Two identical seals keep water out of a rescue buoy's electronics tub. One lies between the hull's flat seat and the tub's flange, the other between that flange and a 1.8 mm wide rib under the hatch.

Positions are x from the centre line and v aft, in mm.
- The seal surrounds the tub's upright wall, whose outline has corners at (±61, 22), (±80.5, 164) and (±18, 205), all of radius 10.
- The hatch's rib runs 2.1 to 3.9 mm outside that wall.
- Screw bosses and nut heads stand 6.5 mm or more outside the wall.
- Hard stops close each gap to 3.4 mm.

It must hold IP67 from 0 to 30 °C in salt water, and survive repeated opening. Yearly need: 3,000.

Flanges held by spaced screws can't press evenly on a hard seal, so it has to be soft. Closed-cell silicone sponge seals at low force and recovers after opening. It is die-cut from sheet in one piece, with no joint to leak.

- Thickness is 5 mm. In the 3.4 mm gap that gives (5 - 3.4) / 5 = 32% squeeze, which leaves some for uneven flanges.
- The band is 6.4 mm wide. Once it is stretched on, its inner edge lies against the wall and its outer edge 6.4 mm from it, 0.1 mm clear of the nearest nut head. If it bulges against that head, the soft edge gives way.
- The rib then presses 0.2 mm from the middle of the band.
- The window is 0.2 mm smaller all round than the wall, so the ring is slightly stretched and stays in place while the next piece is lowered.

The part in CadQuery (millimetres):

```python
"""Hatch gasket. v runs aft, so y = -v."""

import cadquery as cq

TUB = [(61, 22), (80.5, 164), (18, 205)]
TUB_R = 10
GASKET_T = 5
GASKET_IN = -0.2
GASKET_W = 6.4


def both_sides(half):
    """The corners of a symmetric plan, from its starboard half in (x, v)."""
    return [(-x, -s) for x, s in half] + [(x, -s) for x, s in half[::-1]]


def tub_plan(grow):
    """The outline of the tub with rounded corners, made larger all round by grow."""
    outline = cq.Wire.makePolygon([cq.Vector(x, y, 0) for x, y in both_sides(TUB)], close=True)
    return outline.fillet2D(TUB_R, outline.Vertices()).offset2D(grow)[0]


result = (
    cq.Workplane("XY")
    .newObject([tub_plan(GASKET_IN + GASKET_W), tub_plan(GASKET_IN)])
    .toPending()
    .extrude(GASKET_T)
)
```
